Both cheeks of a camera yoke on a drone have openings in their flat outer faces that need a cover against spray. Each face is a 59 mm disc, the flat of a ball of 58 mm radius whose centre lies 50 mm behind it; the openings, up to 38 mm across, are centred on it, and leads that turn inside may stand 3 mm proud near the middle. One cover should suit both sides, held by two 2.2 mm tapping screws, 9.5 mm long with heads 4.2 mm across, 24 mm either side of the centre, where the cheeks have holes 9 mm deep; the yearly need is 400.

The cover carries on the ball's own curve, so the camera ends in a smooth shape that sheds water. A sphere of 58 mm radius stands 8 mm above the face at its middle.

Carried right out, that curve would end in a feather edge. I stop it at 55 mm across, where it still has a rim 1 mm high, and it stays within the 59 mm face. Underneath, a 38 mm hollow is 2 mm deep at its edge and 5 mm in the middle, which makes room for the leads and leaves 3 mm of wall at the top.

Each screw passes a 2.4 mm hole, and its head sits in a 4.8 mm well on 1.6 mm of material. The screw then reaches 7.9 mm into the cheek, short of the hole's end. The cover has no left or right. Sintered PA12 needs no mould, which suits 400 small pieces a year.

CAD program (CadQuery, mm):

```python
"""Yoke dome. z = 0 lies on the yoke's cheek."""

import cadquery as cq

BALL_R = 58
YOKE_OUT = 50
GIMBAL_MOTOR_D = 40
DOME_SCREW_R = 24
DOME_D = 55  # the dome ends in a rim 1 high, and not in a feather edge


def revolved(profile):
    """A solid about z from its half section, (radius, z)."""
    return cq.Workplane("XZ").polyline(profile).close().revolve(360, (0, 0, 0), (0, 1, 0))


DOME_SCREWS = [(DOME_SCREW_R, 0), (-DOME_SCREW_R, 0)]

ball = cq.Workplane("XY").sphere(BALL_R).translate((0, 0, -YOKE_OUT))
dome = cq.Workplane("XY").circle(DOME_D / 2).extrude(BALL_R).intersect(ball)
dome = dome.cut(
    revolved([(0, 0), (GIMBAL_MOTOR_D / 2 - 1, 0), (GIMBAL_MOTOR_D / 2 - 1, 2), (0, 5)])
)

screw_holes = cq.Workplane("XY").pushPoints(DOME_SCREWS).circle(1.2).extrude(10, both=True)
screw_heads = cq.Workplane("XY").workplane(offset=1.6).pushPoints(DOME_SCREWS).circle(2.4).extrude(8)

result = dome.cut(screw_holes).cut(screw_heads)
```
